- White front cover of a floor robot, from the bumper to the rim under the console, round a large door. 1,000 a year.
- Datum: floor, drive axle, centre plane.
- Top: 4.2 mm screws from a steel face 433 ahead, 78 to each side, 800 high, through upright slots 5.2 × 11.2 mm. This sets its height.
- Chin: a 3 mm steel apron 490 ahead, with openings 12 × 17 mm at 215 to each side, 142 high.
- Bumper top: 111 high.
- Rear edge: meets another cover 165 ahead. Upright steel strips, 3 mm thick, stand inside that seam, 243 off centre at 660 high and 217 at 870.
- A scanner, 48 mm across and above 226 high 60 mm square, hangs on the centre line 533 ahead, from 182 high. It must see forward and to both sides.
- A camera looks out 786 high.
- Acid splashes, knocks, 0 to 40 °C.

Low down it meets acid and knocks, so polypropylene suits better than a stiffer, more brittle plastic. It must be an impact copolymer, as plain homopolymer turns brittle near 0 °C. It is injection-moulded, drawn forward with a slide on each cheek. The wall is 4.4 mm, because the melt runs from the chin round the door to the rim.

Polypropylene moves with heat: 658 mm between upper and lower screws changes by about 1.6 mm for 20 degrees. So the shell hangs from its two top bosses, and the chin bosses float in the apron's openings, 4 mm up or down. The lower edge ends at 115, the same 4 mm above the bumper. Heat takes 1.6 mm of that, which leaves 2.4 mm for setting the height in the upper slots.

Along the rear seam three ribs a side end in forks, 3.4 mm wide, which grip the steel strips. They hold the long free edge in line without visible screws.

A slot runs right across the front for the scanner's view, with a 72 mm notch for its body. A shallow pocket surrounds the camera's window.

CAD program (CadQuery, mm):

```python
"""Front shell."""

import math
from functools import cache
import cadquery as cq

WALL, LONG_WALL = 4, 4.4  # large mouldings, and those in which the melt has farthest to run
SEAM_DRAFT = 0.02  # the white shells narrow from their seam on
GAP = 1.2  # seams
WAIST = -165  # y of the widest line, and of the seam between front shell and shoulder
BODY = ((100, 308, -586, 212, 2.1, 4.5, 2.7),  # z, half width, front, rear, fullness of the nose, the cheeks and the back
        (420, 283, -571, 232, 2.2, 3.45, 2.7),
        (740, 243, -499, 198, 2.55, 2.55, 2.35),
        (1060, 210, -335, 120, 2.15, 2.15, 2.25))
RIM = ((-440, 875), (-165, 972), (130, 1046))
RIM_CAP = 4.2  # the rim under the console caps the shell by this much, over a seam
LAP, LAP_SKIN, LAP_PLAY, LAP_Z = 6, 2, 0.2, 655  # length of the tongue, the shell over it, play, its lower end
SEAM_RIBS, RIB_TIP, RIB_DRAFT, RIB_DEPTH, FORK = (680, 765, 850), 1.6, 0.009, 18, (-13, 10)  # heights; the fork's root and tip from the seam
STAY_INSET = 10.5
STAY_Z = (628, 660, 870)
WHITE_EDGE = ((-336, 336), (-228, 529), (-60, 714), (38, 801), (190, 868))
CHEEK_CUT = ((-449, 100), (-435, 186), (-421, 245), (-402, 277), (-374, 301), (-343, 315))  # where the front shell ends, behind the fender
DOOR_Z = 215
DOOR_DRAFT = 0.012
DOOR_SIDE = ((-468, DOOR_Z), (-449, 313), (-417, 434), (-372, 552), (-345, 615), (-340, 645), (-350, 668), (-372, 684), (-430, 714), (-496, 746), (-540, 767))
SLOT = ((-620, 174), (-520, 176), (-474, 214))  # floor and ramp of the lidar slot
SLOT_END, SLOT_END_X = (-482, 24), (215, 245)  # toward its ends the ramp becomes a round: y and radius of the corner; from where to where
EYE_Z, EYE_Y, EYE_MOUTH, EYE_WINDOW = 786, -464, (96, 42), (54, 16)  # forward camera
BUMPER_Z = (99, 111)
LIDAR_Z = 182
LIDAR_NOTCH = 36
THIN = 3
APRON_Y = -490
CHIN_SCREWS = ((215, 142), (-215, 142))
MAST_Y = -433
BROW_SCREWS = ((78, 800), (-78, 800))
CHIN_FLOAT = (1.5, 4)
CHIN_PLAY = 0.3
CHIN_FIN = (20, 2.4)
SHELL_FOOT = BUMPER_Z[1] + CHIN_FLOAT[1]  # the chin ends this far over the bumper
TAPPING_PILOT, BOSS_D = 3.4, 9  # for 4.2 thread-forming screws
FRONT = (165, 375)  # bearings from +x


@cache
def through(table, u):
    """The other columns of a table at u, on the curve through its rows, which runs on straight past the ends."""
    curve = lambda u: [sum(r[c] * math.prod((u - o[0]) / (r[0] - o[0]) for o in table if o is not r) for r in table) for c in range(1, len(table[0]))]
    end = min(max(u, table[0][0]), table[-1][0])
    return [v + (w - v) * (u - end) for v, w in zip(curve(end), curve(end + 1))] if u != end else curve(u)


def level(line, y):
    return through(line, y)[0]


def steps(a, b, count):
    return [a + (b - a) * k / count for k in range(count + 1)]


def bare(angle, z):
    """x and y of the body's surface at a bearing and height."""
    half, front, rear, p, q, n = through(BODY, max(z, 40))
    c, s, r = math.cos(angle), math.sin(angle), 1.0
    p, q, depth = (n, n, rear - WAIST) if s > 0 else (p, q, WAIST - front)
    for _ in range(8):
        a, b = abs(r * c) ** p, abs(r * s) ** q
        r -= r * (a + b - 1) / (p * a + q * b)
    return half * r * c, WAIST + depth * r * s


def skin(angle, z, inset=0.0):
    (x, y), (x0, y0), (x1, y1), (xu, yu) = bare(angle, z), bare(angle - 0.002, z), bare(angle + 0.002, z), bare(angle, z + 1)
    nx, ny = (v / math.hypot(y1 - y0, x1 - x0) for v in (y1 - y0, x0 - x1))
    inset *= math.hypot(1, (xu - x) * nx + (yu - y) * ny)
    return x - inset * nx, y - inset * ny, z


def front_y(x, z):
    half, front, _, p, q, _ = through(BODY, z)
    return WAIST - (WAIST - front) * (1 - abs(x / half) ** p) ** (1 / q)


def side_x(y, z):
    half, front, rear, p, q, n = through(BODY, z)
    return half * (1 - ((y - WAIST) / (rear - WAIST)) ** n) ** (1 / n) if y > WAIST else half * (1 - ((y - WAIST) / (front - WAIST)) ** q) ** (1 / p)


def stay_x(z):
    """The middle of the seam stay, which runs straight from its knee to its head."""
    _, knee, head = STAY_Z
    return side_x(WAIST, knee) + (side_x(WAIST, head) - side_x(WAIST, knee)) * (z - knee) / (head - knee) - STAY_INSET


def curve(points):
    return cq.Edge.makeSpline([cq.Vector(p) for p in points], parameters=list(range(len(points))))


def flat_face(edges):
    return cq.Face.makeFromWires(cq.Wire.assembleEdges(edges))


def enclosed(faces):
    return cq.Solid.makeSolid(cq.Shell.makeShell(faces)).fix()


def stack(rings):
    """A solid ruled from ring to ring; the first and the last are flat."""
    faces = [cq.Face.makeRuledSurface(a, b) for low, high in zip(rings, rings[1:]) for a, b in zip(low, high)]
    return enclosed([*faces, flat_face(rings[0]), flat_face(rings[-1])])


def ring(height, span, inset=0.0, lift=0.0, draft=0.0):
    """A curve round the body, at a height or along a line of the side view, over a span of bearings and straight back."""
    points = []
    for angle in steps(*span, 26):
        z = 500 if isinstance(height, tuple) else height
        for _ in range(8 * isinstance(height, tuple)):
            z = level(height, round(bare(math.radians(angle), z)[1] - inset * math.sin(math.radians(angle)), 2)) + lift
        x, y, z = skin(math.radians(angle), z, inset)
        points.append(cq.Vector(x - math.copysign(1, x) * draft * (y - WAIST) * math.exp(-abs(y - WAIST) / 60), y, z))
    return [curve(points), cq.Edge.makeLine(points[-1], points[0])]


def hull(inset):
    """The front of the body, smaller all round by inset."""
    return cq.Solid.makeLoft([cq.Wire.assembleEdges(ring(z, FRONT, inset, draft=-SEAM_DRAFT)) for z in steps(70, 1070, 6)])


def corner(before, at, after):
    """The arc that rounds a corner (u, v, radius), as a function: its point at t, from 0 to 1, with the outline grown by grow."""
    a, b = math.atan2(at[1] - before[1], at[0] - before[0]), math.atan2(after[1] - at[1], after[0] - at[0])
    sweep = (b - a + math.pi) % (2 * math.pi) - math.pi
    radius = at[2] if len(at) > 2 else 0
    back = radius * math.tan(abs(sweep) / 2)
    start = (at[0] - back * math.cos(a), at[1] - back * math.sin(a))
    radius = math.copysign(radius, sweep)
    return lambda t, grow=0.0: (start[0] - radius * math.sin(a) + (radius + grow) * math.sin(a + sweep * t), start[1] + radius * math.cos(a) - (radius + grow) * math.cos(a + sweep * t))


def arcs(corners):
    return [corner(corners[k - 1], c, corners[(k + 1) % len(corners)]) for k, c in enumerate(corners)]


def outline(corners, x):
    """A wire in the side view at x, within corners (y, z) or (y, z, radius), of which the first is sharp."""
    first, *bends = arcs(corners)
    wire = cq.Workplane("YZ", origin=(x, 0, 0)).moveTo(*first(1))
    for arc in bends:
        wire = wire.lineTo(*arc(0))
        if math.dist(arc(0), arc(1)) > 1e-6:
            wire = wire.threePointArc(arc(0.5), arc(1))
    return wire.close().val()


def funnel(rows):
    """A solid through rows (anticlockwise corners, grown by, where a point u, v lies): the drafted and blended wall of a pocket."""
    rings = []
    for corners, grow, place in rows:
        bends, edges = arcs(corners), []
        for a, b in zip(bends, bends[1:] + bends[:1]):
            edges.append(curve([place(*a(t, grow)) for t in steps(0, 1, 4)]))
            edges.append(curve([place(*(p + (q - p) * t for p, q in zip(a(1, grow), b(0, grow)))) for t in steps(0, 1, 4)]))
        rings.append(edges)
    return stack(rings)


def across(*runs, half=450):
    """A prism along x within a side view: each run is a curve through its points, or one corner."""
    side = cq.Workplane("YZ", origin=(-half, 0, 0)).moveTo(*runs[0][0])
    for k, run in enumerate(runs):
        if k > 0:
            side = side.lineTo(*run[0])
        if len(run) > 1:
            side = side.spline(run[1:], includeCurrent=True)
    return side.close().extrude(2 * half).val()


def along(line, y0, y1, lift=0.0):
    return [(y, level(line, y) + lift) for y in steps(y0, y1, 14)]


def above(line, lift=0.0, y0=-700, y1=400):
    return across(along(line, y0, y1, lift), [(y1, 1400)], [(y0, 1400)])


def block(x0, x1, y0, y1, z0, z1):
    return cq.Solid.makeBox(x1 - x0, y1 - y0, z1 - z0, cq.Vector(x0, y0, z0))


def peg(at, way, d, length, draft=0.0):
    """A round post or hole from a point, wider by its draft as it goes."""
    at, way = cq.Vector(at), cq.Vector(way)
    if draft:
        return cq.Solid.makeCone(d / 2, d / 2 + length * math.tan(math.radians(draft)), length, at, way)
    return cq.Solid.makeCylinder(d / 2, length, at, way)


def oblong(width, height, z, radius):
    return [(-width / 2, z - height / 2, radius), (width / 2, z - height / 2, radius), (width / 2, z + height / 2, radius), (-width / 2, z + height / 2, radius)]


def boss(at, way, length):
    """A boss for a thread-forming screw whose end lies at a point; it is cored down to the wall that it stands on."""
    return peg(at, way, BOSS_D, length, 0.7).cut(peg(cq.Vector(at) - cq.Vector(way), way, TAPPING_PILOT, length + 2, -0.5))


def edge_bevel():
    """What the facet along the slanting edge takes off the white covers."""
    rails = [ring(WHITE_EDGE, (-38, 218), inset, lift)[0] for inset, lift in ((3.2, -12), (-1.1, 60), (-25, -12))]
    sides = [cq.Face.makeRuledSurface(a, b) for a, b in zip(rails, rails[1:] + rails[:1])]
    ends = [cq.Face.makeFromWires(cq.Wire.makePolygon(list(points), close=True))
            for points in zip(*((rail.startPoint(), rail.endPoint()) for rail in rails))]
    return enclosed([*sides, *ends])


def lidar_slot(inset):
    (y0, z0), (y1, z1), (y2, z2) = SLOT
    ramp = [(y0, z0 - inset), (y1 + 0.35 * inset, z1 - inset, 8 + inset), (y2 + 1.6 * inset + 12, z2 + 10), (y0, z2 + 10)]
    end = [(y0, z0 - inset), (SLOT_END[0] + 0.7 * inset, z1 + 0.8 - inset, SLOT_END[1] + inset), (y2 + 1.1 * inset + 9, z2 + 10), (y0, z2 + 10)]
    x0, x1 = SLOT_END_X
    sections = [(-400, end), (-x1, end), (-x0, ramp), (x0, ramp), (x1, end), (400, end)]
    slot = cq.Solid.makeLoft([outline(corners, x) for x, corners in sections], True)
    return slot.intersect(block(-400, 400, -700, y2 + 1.2 * inset + 1, 0, 300))


def eye_pocket(inset):
    mouth = oblong(*EYE_MOUTH, EYE_Z, 20)
    on = lambda depth: lambda x, z: (x, front_y(x, z) + depth + 0.6 * inset, z)
    flat = lambda y: lambda x, z: (x, y, z)
    floor = oblong(EYE_WINDOW[0] + 18, EYE_WINDOW[1] + 14, EYE_Z, 14)
    return funnel([(mouth, 12 + inset, flat(-540)), (mouth, 8 + inset, on(-1.5)), (mouth, 2 + inset, on(0.7)), (mouth, inset - 1, on(3)),
                   (floor, inset, flat(EYE_Y - 2 + inset / 2)), (floor, inset / 2 - 2, flat(EYE_Y + inset))])


def front_form(inset):
    return hull(inset).cut(lidar_slot(inset)).cut(eye_pocket(inset))


def door_foot(y):
    return DOOR_Z + DOOR_DRAFT * (DOOR_SIDE[0][0] - y)


def door_room(gap):
    side = [(y + gap, z + gap * min(1.0, (z - DOOR_Z) / 450)) for y, z in DOOR_SIDE]
    return across([(side[0][0] - 0.2 * gap, DOOR_Z - gap), *side[1:]], [(-700, side[-1][1])], [(-700, door_foot(-700) - gap)])


def behind_front():
    end = WAIST - GAP / 2
    return across([(CHEEK_CUT[0][0], 0)], CHEEK_CUT, along(WHITE_EDGE, WHITE_EDGE[0][0], end), [(end, 1400)], [(400, 1400)], [(400, 0)])


def lap_room(inset, grow):
    """All that lies deeper than inset along the lap of the two white covers."""
    return hull(inset).intersect(block(-400, 400, WAIST - LAP - grow, WAIST + 2 * GAP, LAP_Z - 3 * grow, 1200))


def seam_rib(z):
    """A level rib on the left cheek. It ends in a fork with lead-ins, whose outer prong backs the shoulder's tongue."""
    (root, tip), front, slot, wall = FORK, -220, THIN / 2 + LAP_PLAY, STAY_INSET - WALL - 0.3
    inner = STAY_INSET - RIB_DEPTH
    plan = [(30, front), (30, -LAP - GAP - 0.5), (wall, -LAP - GAP - 0.5), (wall - 0.1, 2), (wall - 1.6, tip), (slot + 1.4, tip), (slot + 0.2, tip - 5), (slot, root),
            (-slot, root), (-slot - 0.2, tip - 5), (-slot - 2, tip), (inner, tip), (inner - RIB_DRAFT * (tip - front), front)]
    wire = cq.Workplane("XY", origin=(stay_x(z - 5), WAIST, z - 5)).polyline(plan).close().val()
    prism = cq.Solid.extrudeLinear(cq.Face.makeFromWires(wire), cq.Vector(stay_x(z + 5) - stay_x(z - 5), 0, 10))
    half = lambda y: RIB_TIP / 2 + RIB_DRAFT * (tip - y)
    return prism.intersect(across(*[[(WAIST + y, z + side * half(y))] for y, side in ((tip + 1, 1), (front - 1, 1), (front - 1, -1), (tip + 1, -1))]))


def chin_boss(x, z):
    width, height = CHIN_FIN
    fin = (
        cq.Workplane("XZ", origin=(x, APRON_Y - THIN, z))
        .rect(width, height)
        .workplane(offset=55)
        .rect(width + 55 / 50, height + 55 / 50)
        .loft()
        .val()
    )
    at, way = (x, APRON_Y + CHIN_PLAY, z), (0, -1, 0)
    return boss(at, way, 60).fuse(fin.cut(peg(at, way, BOSS_D - 2, 60)))


posts = [chin_boss(*p) for p in CHIN_SCREWS] + [boss((x, MAST_Y, z), (0, -1, 0), 50) for x, z in BROW_SCREWS]
ribs = [rib for left in map(seam_rib, SEAM_RIBS) for rib in (left, left.mirror("YZ"))]

eye_window = cq.Workplane("XZ", origin=(0, -440, EYE_Z)).slot2D(*EYE_WINDOW).extrude(120)
lidar_notch = (  # notch for the lidar
    cq.Workplane("XZ", origin=(0, -440, LIDAR_Z + 25))
    .rect(2 * LIDAR_NOTCH, 60)
    .extrude(120)
    .edges("|Y")
    .fillet(4)
)

result = (
    cq.Workplane(obj=front_form(0))
    .cut(front_form(LONG_WALL).cut(*posts, *ribs))
    .cut(behind_front().cut(*ribs))
    .cut(lap_room(LAP_SKIN, GAP).cut(*ribs))
    .cut(above(RIM, -RIM_CAP - GAP))
    .cut(block(-400, 400, -700, 400, 0, SHELL_FOOT))
    .cut(door_room(GAP / 2))
    .cut(edge_bevel())
    .cut(eye_window)
    .cut(lidar_notch)
)
```
